Sizes are from the sprocket's axle and the track's middle plane.

- Job: one link of a toy robot's track. 26 identical links make a loop round two sprockets.
- Sprocket: ten seats of 2.0 mm radius, centred 19.58 mm from the axle and 12.1 mm apart. Its teeth are 5.4 mm wide and reach 20 mm from the axle. Smooth rims of 15 mm radius reach 5.9 mm to each side.
- Floor: 23.4 mm below the axle.
- Neighbours: from 6.6 mm inboard, a beam end reaches 19.7 mm from the axle. Legs stand 22.6 mm inboard.
- Construction-kit pins of 4.7 mm must pass through the tread 8 mm to each side, midway along the link.
- Motion: each hinge bends 36 degrees inward and 6 degrees back.
- Pull: 5 N along the track, if a wheel jams.
- Children of 8 and over join and part the links by hand, many times, indoors and dry.
- Quantity: 1,560,000 a year.

The link must be its own hinge and come apart by hand, so it needs a material that springs: acetal, injection moulded in one piece.

Two ears carry 2.1 mm posts that snap 0.6 mm into 2.3 mm sockets in the next link's bar. Each ear is 1.1 mm thick, and windows in the shoe free it over 4.5 mm. Strain is 1.5 × 1.1 × 0.6 / 4.5² = 4.9%, too much for ABS again and again. Ramps round the sockets spread the ears from nearly any side. At 5 N, each post bears 2.5 / (2.1 × 0.6) = 2 MPa.

The bar has a 1.7 mm radius for the 2.0 mm seats. Two cheeks leave a 5.8 mm channel, 0.2 mm clear on each side of a tooth, and stop 0.2 mm short of the rims.

The hinge line lies 3.8 mm above the floor. The shoe is 2 mm thick, which clears the beam end by 0.7 mm and the tips of the teeth by 0.4 mm, and 37.2 mm wide. Pockets in its tread leave a 0.9 mm skin.

CAD program (build123d, mm):

```python
"""Track link. Ribbed shoe on z = 0. The posts of its ears (y = 0) snap into the sockets of the next link's bar (y = pitch)."""

import math
from build123d import *

P = 8  # hole pitch, and the thickness of one layer
BORE = 4.9
SIDES = (1, -1)
DRAFT = 0.6
SLOPE = math.tan(math.radians(DRAFT))
LINK_PITCH = 12.1
SHOE_HALF, SHOE_THICK, SHOE_GAP, SHOE_POCKET = 18.6, 2.0, 1.0, 1.1
HINGE_Z, CHEEK_TOP = 3.8, 7.2
CHANNEL, KNUCKLE, EAR_IN, EAR_OUT, CHEEK_OUT = 2.9, 4.1, 4.2, 5.3, 5.9  # half widths, from the middle outward
BAR_R, KNUCKLE_R, EAR_R = 1.7, 2.4, 2.6
EAR_FREE = 4.5  # an ear springs over this length: 0.6 to go on, a strain under 5%
POST, POST_LONG, SOCKET, SOCKET_DEEP, SOCKET_LAND = 2.1, 0.7, 2.3, 0.9, 1.5  # a post is 0.6 in its socket, 0.5 with the link to one side
SHOE_EDGE, SHOE_RING, SHOE_RECESS = 1.1, 3.3, (5.6, 0.5)


def link_wall(profile, inner, outer):
    """A pair of upright walls of a link with this side view, drafted above the hinge."""
    lean = (CHEEK_TOP + 1 - HINGE_Z) * SLOPE
    with BuildPart() as part:
        extrude(Plane.YZ * profile, amount=outer + 1, both=True)
        with BuildSketch(Plane.XZ):
            Polygon((inner, 0), (outer, 0), (outer, HINGE_Z), (outer - lean, CHEEK_TOP + 1), (inner + lean, CHEEK_TOP + 1), (inner, HINGE_Z), align=None)
            mirror(about=Plane.YZ)
        extrude(amount=2 * LINK_PITCH, both=True, mode=Mode.INTERSECT)
    return part.part


def socket_ramps():
    """Round each socket, all but toward its own link, a ramp spreads the next link's ears, from whichever side they come."""
    foot = KNUCKLE - POST_LONG + 0.05
    with BuildPart() as part:
        with BuildSketch(Plane((0, LINK_PITCH, HINGE_Z), x_dir=(1, 0, 0), z_dir=(0, 1, -1))):
            Polygon((KNUCKLE, SOCKET_LAND), (foot, KNUCKLE_R), (foot, 1.5 * KNUCKLE_R), (KNUCKLE + 1, 1.5 * KNUCKLE_R), (KNUCKLE + 1, SOCKET_LAND), align=None)
        revolve(axis=Axis((0, LINK_PITCH, HINGE_Z), (1, 0, 0)), revolution_arc=270)
        mirror(about=Plane.YZ)
    return part.part


middle, long = LINK_PITCH / 2, LINK_PITCH - SHOE_GAP
front, back = EAR_R + 0.4, LINK_PITCH - EAR_R - 0.6
wing_in, ramps = CHEEK_OUT + 0.2, socket_ramps()
with BuildSketch() as ear:
    with Locations((0, HINGE_Z)):
        Circle(EAR_R)
    Polygon((0, SHOE_THICK), (EAR_FREE + 0.5, SHOE_THICK), (EAR_FREE + 0.5, CHEEK_TOP), (front, CHEEK_TOP), (0, HINGE_Z + EAR_R), align=None)
with BuildSketch() as cheek:
    Polygon((EAR_FREE, SHOE_POCKET), (back, SHOE_POCKET), (back - 0.1, CHEEK_TOP), (EAR_FREE + 0.1, CHEEK_TOP), align=None)
with BuildSketch() as knuckle:
    with Locations((LINK_PITCH, HINGE_Z)):
        Circle(KNUCKLE_R)
    Polygon((back - 0.5, HINGE_Z - KNUCKLE_R), (LINK_PITCH, HINGE_Z - KNUCKLE_R), (LINK_PITCH, HINGE_Z + KNUCKLE_R), (LINK_PITCH - KNUCKLE_R, HINGE_Z + KNUCKLE_R), (back, CHEEK_TOP), (back - 0.5, CHEEK_TOP), align=None)
with BuildPart() as part:
    with BuildSketch(Plane.XZ.offset(-middle)):  # the tread of a wing, bevelled at its end
        Polygon((wing_in, 0), (SHOE_HALF - 1.4, 0), (SHOE_HALF, SHOE_POCKET), (wing_in, SHOE_POCKET), align=None)
    extrude(amount=long / 2 - SHOE_EDGE, both=True)
    with BuildSketch():
        with Locations((P + 4.2, middle - 2.05), (P + 4.2, middle + 2.05)):
            Rectangle(8.2, 3.3)
    extrude(amount=SHOE_POCKET, mode=Mode.SUBTRACT)
    with Locations((wing_in, middle, SHOE_POCKET)):
        Box(SHOE_HALF - wing_in, long, SHOE_THICK - SHOE_POCKET, align=(Align.MIN, Align.CENTER, Align.MIN))
    with Locations((P, middle)):
        Cylinder(SHOE_RING, SHOE_THICK, align=(Align.CENTER, Align.CENTER, Align.MIN))
    mirror(about=Plane.YZ)
    with BuildSketch(Plane.YZ):  # the plate between the wings, and its ridges
        Polygon((front, 0), (front + 0.9, 0), (front + 1.1, SHOE_POCKET), (back - 0.9, SHOE_POCKET), (back - 0.7, 0), (back + 0.2, 0), (back + 0.2, SHOE_THICK), (front, SHOE_THICK), align=None)
    extrude(amount=wing_in + 0.1, both=True)
    with BuildSketch():  # windows that free the ears from the shoe
        with Locations(*[(side * (KNUCKLE - 0.2 + wing_in) / 2, EAR_FREE / 2) for side in SIDES]):
            Rectangle(wing_in - KNUCKLE + 0.2, EAR_FREE)
        with Locations((P, middle), (-P, middle)):
            Circle(SHOE_RING, mode=Mode.SUBTRACT)
    extrude(amount=SHOE_THICK, mode=Mode.SUBTRACT)
    with BuildSketch(Plane.YZ):  # the tongue that rises to the bar
        Polygon((back, 0), (back + 0.9, 0), (LINK_PITCH + 0.9, HINGE_Z - 1.4), (LINK_PITCH, HINGE_Z), (back + 0.6, SHOE_THICK), (back, SHOE_THICK), align=None)
        with Locations((LINK_PITCH, HINGE_Z)):
            Circle(BAR_R)
    extrude(amount=KNUCKLE - POST_LONG, both=True)
    add(link_wall(ear.sketch, EAR_IN, EAR_OUT))
    add(link_wall(cheek.sketch, CHANNEL, CHEEK_OUT))
    add(link_wall(knuckle.sketch, CHANNEL, KNUCKLE))
    add(ramps, mode=Mode.SUBTRACT)
    for side in SIDES:
        with Locations(Plane((side * EAR_IN, 0, HINGE_Z), z_dir=(side, 0, 0))):
            Cylinder(POST / 2, 2 * POST_LONG)
        with Locations(Plane((side * KNUCKLE, LINK_PITCH, HINGE_Z), z_dir=(side, 0, 0))):
            Cylinder(SOCKET / 2, 2 * SOCKET_DEEP, mode=Mode.SUBTRACT)
        with Locations((side * P, middle, 0)):
            Cylinder(BORE / 2, SHOE_THICK, align=(Align.CENTER, Align.CENTER, Align.MIN), mode=Mode.SUBTRACT)
            Cylinder(SHOE_RECESS[0] / 2, 2 * SHOE_RECESS[1], mode=Mode.SUBTRACT)
        with Locations((side * P, middle, SHOE_THICK)):
            Cone(BORE / 2, BORE / 2 + CHEEK_TOP * SLOPE, CHEEK_TOP, align=(Align.CENTER, Align.CENTER, Align.MIN), mode=Mode.SUBTRACT)

result = part.part
```
